Unused M12 sockets on a pump's drive unit must be closed against dust and splashing water. Design the closure; 40,000 are needed a year.

The socket, measured outward from its inner floor:
- Internal thread M12 x 1, from 0 to 6 mm, where the shell ends; the shell is 13.5 mm across outside.
- A contact carrier, 8.2 mm in diameter, stands in the middle up to 8 mm and must not be touched.
- Round the carrier's foot lies a 1 mm O-ring in a groove 10.7 mm across and 0.8 mm deep. It is there to seal against the closure.

Other conditions:
- The nearest socket is 22 mm away, centre to centre, and may have a cable plug on it.
- Fitted and removed by hand, without tools.
- 5 to 40 °C ambient.

The seal is at the bottom of the socket, so the part is a hollow threaded stub that reaches down to it. PA6, injection moulded, takes the M12 x 1 thread from two slides in the mould.

The stub is 8.5 mm long, which keeps the head 2.5 mm clear of the shell. The stub's end therefore meets the O-ring and the floor first. Its bore starts at 8.8 mm and tapers by 1° a side, passing over the 8.2 mm carrier with clearance and ending well beyond its tip. About 1 mm of wall remains under the thread.

The head is 15.5 mm across, small enough to turn beside a neighbouring plug. A plain ring 2.2 mm high comes first, then a 3.5 mm grip with ten shallow flutes for the fingers. The end wall is 2 mm thick. Only friction in the thread keeps it tight.

CAD program (CadQuery, mm):

```python
"""Dust cap."""

import cadquery as cq

DRAFT = 1.5
M12 = 12
DUST_STUB, DUST_D, DUST_RING, DUST_GRIP = 8.5, 15.5, 2.2, 3.5
DUST_FLUTES, DUST_FLUTE_R, DUST_FLUTE_DEEP, DUST_EDGE = 10, 3, 0.7, 0.8
DUST_BORE, DUST_ROOF = 8.8, 2

stub = cq.Workplane("XY").circle(M12 / 2).extrude(DUST_STUB).faces("<Z").edges().chamfer(0.3)

head = (
    cq.Workplane("XY", origin=(0, 0, DUST_STUB))
    .circle(DUST_D / 2)
    .extrude(DUST_RING + DUST_GRIP, taper=DRAFT)
    .faces(">Z")
    .edges()
    .fillet(DUST_EDGE)
)

flute = cq.Solid.makeCone(DUST_FLUTE_R, DUST_FLUTE_R + 0.1, DUST_GRIP)
flutes = (
    cq.Workplane("XY", origin=(0, 0, DUST_STUB + DUST_RING))
    .polarArray(DUST_D / 2 + DUST_FLUTE_R - DUST_FLUTE_DEEP, 0, 360, DUST_FLUTES)
    .eachpoint(lambda loc: flute.moved(loc), True)
)

bore = (
    cq.Workplane("XY")
    .circle(DUST_BORE / 2)
    .extrude(DUST_STUB + DUST_RING + DUST_GRIP - DUST_ROOF, taper=1)
    .faces(">Z")
    .edges()
    .fillet(DUST_EDGE)
)

result = stub.union(head).cut(flutes).cut(bore)
```
